- Drives a turntable's gear from a gearhead's output shaft.
- Gear: module 2, 59 teeth, 20° pressure angle, 78 mm away. Its teeth lie 12 to 24 mm above the gearhead's mounting face.
- Shaft: 10 mm, ending 32 mm above that face, with a 4 x 4 x 20 mm key centred 21 mm above it.
- A guard leaves 49 mm across around the shaft and 47.5 mm of height above the face.
- Torque 6.4 N m in both directions, at up to 37 rpm. The drive's current limit lets through 8 N m.
- It must not creep along the shaft, and must come off for service.
- Greased, behind a guard. 1,000 a year.

The distance fixes the teeth: 2 x 78 / 2 - 59 = 19. That makes 42 mm over the tips, inside the guard.

I turn the blank from C45 and hob it. The toothed part is 14 mm wide, 1 mm over the gear at each side, so that small errors in height do not shorten the contact. At the drive's limit the teeth carry 8 / 0.019 = 421 N, about 56 MPa at the root over 12 mm. They are cut 0.15 mm thinner than standard, to run free.

The key is longer than the teeth, so a 24 mm hub continues upward by 10 mm and covers it fully. The keyway is broached. The key's side then sees 8,000 / 5 / 24 = 67 MPa.

An M5 set screw in the hub, a quarter turn from the key, holds the pinion in place and lets it come off.

The part in CadQuery (millimetres):

```python
"""Motor pinion, round the shaft's axis; the gearhead's mounting face lies at z = 29."""

from math import acos, cos, degrees, pi, radians, sin, tan
import cadquery as cq

BREAK = 0.5  # chamfer on turned edges
PRESSURE_ANGLE = 20
MODULE = 2
PINION_TEETH = 19
BACKLASH = 0.15
GEAR_FROM, GEAR_TO = 41, 53  # close to the gearhead's bearing, inside the guard
MOTOR_SHAFT = 10
PINION = [(MODULE * (PINION_TEETH + 2), GEAR_FROM - 1, GEAR_TO + 1), (24, GEAR_TO + 1, 64)]
PINION_KEY = (4, 4, 20, 2.5, 1.8)
PINION_SET_Z = 58.5


def polar(r, angle):
    return r * cos(radians(angle)), r * sin(radians(angle))


def tooth_gap(module, teeth, z, height, backlash):
    """One gap of an involute wheel, from height z up, centred on the x axis."""
    pitch_r, alpha = module * teeth / 2, radians(PRESSURE_ANGLE)
    base, root, tip = pitch_r * cos(alpha), pitch_r - 1.25 * module, pitch_r + 1.2 * module
    thick = module * pi / 2 - backlash

    def flank(r, hand):
        roll = acos(min(base / r, 1))
        return polar(r, hand * degrees(pi / teeth - thick / 2 / pitch_r - tan(alpha) + alpha + tan(roll) - roll))

    middle = (base + tip) / 2
    return (
        cq.Workplane("XY", origin=(0, 0, z))
        .moveTo(*flank(root, -1))
        .lineTo(*flank(base, -1))
        .threePointArc(flank(middle, -1), flank(tip, -1))
        .lineTo(*flank(tip, 1))
        .threePointArc(flank(middle, 1), flank(base, 1))
        .lineTo(*flank(root, 1))
        .close()
        .extrude(height)
    )


(gear_d, start, end), (hub_d, _, top) = PINION
gear_r, hub_r, bore_r = gear_d / 2, hub_d / 2, MOTOR_SHAFT / 2
teeth = PINION_TEETH
key = PINION_KEY
set_screw = 5
set_z = PINION_SET_Z

# (radius, z) of the turned blank, with every outer edge chamfered
section = [
    (gear_r - BREAK, start),
    (gear_r, start + BREAK),
    (gear_r, end - BREAK),
    (gear_r - BREAK, end),
    (hub_r, end),
    (hub_r, top - BREAK),
    (hub_r - BREAK, top),
    (bore_r + BREAK, top),
    (bore_r, top - BREAK),
    (bore_r, start + BREAK),
    (bore_r + BREAK, start),
]
wheel = cq.Workplane("XZ").polyline(section).close().revolve(360, (0, 0, 0), (0, 1, 0))

gap = tooth_gap(MODULE, teeth, start, end - start, BACKLASH)
for k in range(teeth):
    wheel = wheel.cut(gap.rotate((0, 0, 0), (0, 0, 1), (k + 0.5) * 360 / teeth))

keyway = cq.Workplane("XY").box(bore_r + key[4], key[0], 300, centered=(False, True, True))
screw_hole = cq.Workplane("XZ", origin=(0, 0, set_z)).circle(set_screw / 2).extrude(-(hub_r + 1))

result = wheel.cut(keyway).cut(screw_hole)
```
